Job: close the round opening at the elbow end of a painting robot's hollow lower arm, and let two cables out. All sizes are from the opening's centre.

The opening is 102 mm across in a flat machined face of about 130. The face has six M5 threads on a 114 circle, the first at 30°, and takes a 1 mm rubber gasket. A 13 mm power cable and a 10 mm signal cable leave here and loop over the moving joint. Their glands are bought: M25 x 1.5, 30 across flats, and M20 x 1.5, 25 across flats. A paint hose passes outside and needs a clip with one M4 screw.

The cables twist as the elbow turns 150°, but pull little. The lid must stay tight against paint mist and come off for access to the screws behind it. We build 150 robots a year, one lid each.

This is a flat disc, 126 mm across and 5 thick. It covers the gasket's band from 102 outward and stays inside the machined face. The six holes of 5.5 sit in the middle of that 12 mm band, with 3.2 mm of gasket to each side, and the screws are 57 mm apart.

Thickness comes from the glands. In 5 mm their 1.5 pitch has just over three turns, enough for glands that only seal and hold. The threads are tapped into the lid itself, so no locknuts have to be held inside the arm.

The M25 and M20 threads lie 18 mm to either side of the centre. At 36 apart the hexagons clear each other by about 4 mm corner to corner. The M4 for the hose clip is on a radius of 30.

5052 sheet is light and resists water-borne paint. It is laser-cut, then drilled and tapped in a jig, and painted.

The part in build123d (millimetres):

```python
"""Elbow lid."""

import math
from typing import NamedTuple
from build123d import *

O, X, Y, Z = Vector(), Vector(1, 0, 0), Vector(0, 1, 0), Vector(0, 0, 1)
ADD, CUT = Mode.ADD, Mode.SUBTRACT
PITCH = {3: 0.5, 4: 0.7, 5: 0.8, 6: 1, 8: 1.25, 10: 1.5, 12: 1.75, 16: 2, 20: 1.5, 25: 1.5}
CLEARANCE = {3: 3.4, 4: 4.5, 5: 5.5, 6: 6.6, 8: 9, 10: 11, 12: 13.5, 16: 18}
HEAD = {3: 5.5, 4: 7, 5: 8.5, 6: 10, 8: 13, 10: 16, 12: 18, 16: 24}  # ISO 4762


class Holes(NamedTuple):
    """Like holes whose mouths lie at spots, on a face that looks along out."""

    spots: list
    out: Vector
    d: float
    depth: float
    kind: str = "through"  # through, blind, tapped (blind), threaded (through), reamed (through), dowel (blind)
    well: tuple = None  # counterbore: diameter, and how far it reaches above the mouth
    sink: float = 0  # countersink diameter
    point: float = 140  # the drill's


def square_to(at, axis):
    """The plane through a point, square to an axis."""
    return Plane(at, x_dir=Y if abs(axis.X) > 0.5 else X, z_dir=axis)


def circle_of(count, pcd, at=O, axis=Z, start=0):
    turns = [math.radians(start + 360 * k / count) for k in range(count)]
    return [square_to(at, axis).from_local_coords((pcd / 2 * math.cos(t), pcd / 2 * math.sin(t))) for t in turns]


def threaded(spots, out, d, depth):
    return Holes(spots, out, d, depth, "threaded")


def clearance(spots, out, d, depth, well=0):
    return Holes(spots, out, CLEARANCE[d], depth, well=(HEAD[d] + 1.5, well) if well else None)


ARM_LENGTH = 640  # J2 to J3


class Reducer(NamedTuple):
    """A reducer with its output face on z = 0 and its input toward -z."""

    output: float
    output_h: float
    nose: float
    flange: float
    flange_from: float
    flange_to: float
    spigot: float
    length: float
    case_bolts: tuple  # count, circle, size, first angle
    output_bolts: tuple
    core: float  # the input's way through the carrier
    dowel: int = 0  # in the output, on its bolt circle


RV_40E = Reducer(140, 12, 160, 190, 22, 44, 160, 72, (16, 175, 8, 11.25), (6, 104, 12, 0), 32, 10)
RV_20E = Reducer(105, 10, 124, 145, 22, 42, 124, 62, (16, 135, 6, 11.25), (6, 76, 10, 0), 29, 8)
GLAND_THREAD = 25
SMALL_GLAND_THREAD = 20
GLAND_THREADS, GLAND_FACE = (GLAND_THREAD, SMALL_GLAND_THREAD, SMALL_GLAND_THREAD), 12  # glands of the power, signal and earth cables, and how much wider a spot face is than its thread
LID_T = 5


class Hub(NamedTuple):
    z: float
    r: float
    reducer: Reducer
    lid_x: float
    lid_d: float
    opening: float
    o_ring: float  # closes the reducer's open output
    mark: Vector  # the side of the zero notches


ARM_HUBS = [Hub(0, 104, RV_40E, 280, 158, 132, 76, Z), Hub(ARM_LENGTH, 82, RV_20E, 245, 126, 102, 53, -Z)]
LID_GLAND_X, LID_EARTH_GLAND = 18, (16, 32)


def gland_threads(spots, out, depth, well=0):
    return [threaded([spot], out, d, depth)._replace(well=(d + GLAND_FACE, well) if well else None) for spot, d in zip(spots, GLAND_THREADS)]


def revolved(profile, at=O, axis=Z, mode=ADD):
    """Revolves (radius, height) points about an axis through a point."""
    plane = Plane(at, x_dir=square_to(at, axis).x_dir, z_dir=square_to(at, axis).x_dir.cross(axis))
    with BuildSketch(plane) as section:
        with BuildLine():
            Polyline(*profile, close=True)
        make_face()
    revolve(section.sketch, Axis(at, axis), mode=mode)


def hole_profile(h):
    r, point = h.d / 2, math.tan(math.radians(90 - h.point / 2))
    mouth = [(h.sink / 2, 0), (r, r - h.sink / 2)] if h.sink else [(r, 0)]
    if h.well:
        mouth = [(h.well[0] / 2, h.well[1]), (h.well[0] / 2, 0), (r, 0)]
    if h.kind == "tapped":
        core, deep = (h.d - PITCH[h.d]) / 2, h.depth + 2 * PITCH[h.d]
        floor = [(r, -h.depth), (core, -h.depth), (core, -deep), (0, -deep - core * point)]
    elif h.kind in ("blind", "dowel"):
        floor = [(r, -h.depth), (0, -h.depth - r * point)]
    else:
        floor = [(r, -h.depth), (0, -h.depth)]
    return [(0, mouth[0][1]), *mouth, *floor]


def drill(*patterns):
    for h in patterns:
        with BuildPart(mode=Mode.PRIVATE) as cutter:
            revolved(hole_profile(h))
        with Locations(*[square_to(p, h.out) for p in h.spots]):
            add(cutter.part, mode=CUT)


def plate(blank, t, *holes, z=0):
    with BuildPart() as piece:
        extrude(Plane.XY.offset(z) * blank, amount=t, dir=Z)
        drill(*holes)
    return piece.part


LID_GLAND_THREADS = [gland_threads([Vector(*p, LID_T) for p in spots], Z, LID_T) for spots in ([(-LID_GLAND_X, 0), (LID_GLAND_X, 0), LID_EARTH_GLAND], [(LID_GLAND_X, 0), (-LID_GLAND_X, 0)])]
LID_CLIP_THREAD = threaded(circle_of(1, 60, Z * LID_T, Z, -60), Z, 4, LID_T)
LID_HOLES = [clearance(circle_of(6, (hub.lid_d + hub.opening) / 2, Z * LID_T, start=30), Z, 5, LID_T) for hub in ARM_HUBS]


def lid_blank(hub):
    with BuildSketch() as blank:
        Circle(hub.lid_d / 2)
    return blank.sketch


result = plate(lid_blank(ARM_HUBS[1]), LID_T, LID_HOLES[1], *LID_GLAND_THREADS[1], LID_CLIP_THREAD)
```
